The floating bearing mount at the top of a pump's bearing post needs a lid. The post's top face is z = 0: it is 58 mm across, with a 41 mm bore and four M3 threads on a 50 mm circle.

The lid presses on a rubber ring in that bore, 35 mm inside and 39 mm outside, and stops the mount if it rises 0.15 mm. The preload spring pushes the mount away from the lid, so loads are small. At service the spindle lifts out through it with a bearing 32 mm across.

A rotor turns close by. Its bore, 61 mm across, surrounds the lid, and a boss 40 mm across hangs down to z 6.35. Keep 1 mm from both, screw heads included; these are 5.5 mm across and 3 mm high. It sits in vacuum. 1,500 a year.

This is a flat ring, turned from 6061-T6 and drilled.

The eye decides whether the pump can be serviced. At 33 mm it passes the 32 mm bearing with 0.5 mm a side, yet still covers the whole rubber ring, which starts at 35 mm.

The outside is 58 mm, the same as the post, so it stays 1.5 mm clear of the rotor all round. At 4 mm thick it ends 2.35 mm under the turning boss.

The screw heads reach z 7, higher than the boss's lower end. They still clear it, because on the 50 mm circle their inner edges lie 22.25 mm from the axis and the boss ends at 20 mm. Sinking the heads would thin the ring for no gain. The four holes are 3.4 mm.

The part in FreeCAD (millimetres):

```python
"""Upper cover."""

import math
import FreeCAD as App
import Part
from FreeCAD import Vector

LEAD = 0.5  # the eye's clearance round the bearing, a side
MOUNT_PCR = 25
UPPER_BEARING = (15, 32, 9)
COLUMN_R = 29
COVER_T = 4


def polar(r, angle):
    return r * math.cos(math.radians(angle)), r * math.sin(math.radians(angle))


def circle_of(r, count):
    return [polar(r, 360 * (k + 0.5) / count) for k in range(count)]


COVER_HOLES = circle_of(MOUNT_PCR, 4)
COVER_EYE_R = UPPER_BEARING[1] / 2 + LEAD  # the spindle lifts out through it, with its upper bearing

cover = Part.makeCylinder(COLUMN_R, COVER_T)
holes = [Part.makeCylinder(COVER_EYE_R, COVER_T + 2, Vector(0, 0, -1))]
for x, y in COVER_HOLES:
    holes.append(Part.makeCylinder(3.4 / 2, COVER_T + 2, Vector(x, y, -1)))
cover = cover.cut(holes)

result = cover
Part.show(result)
```
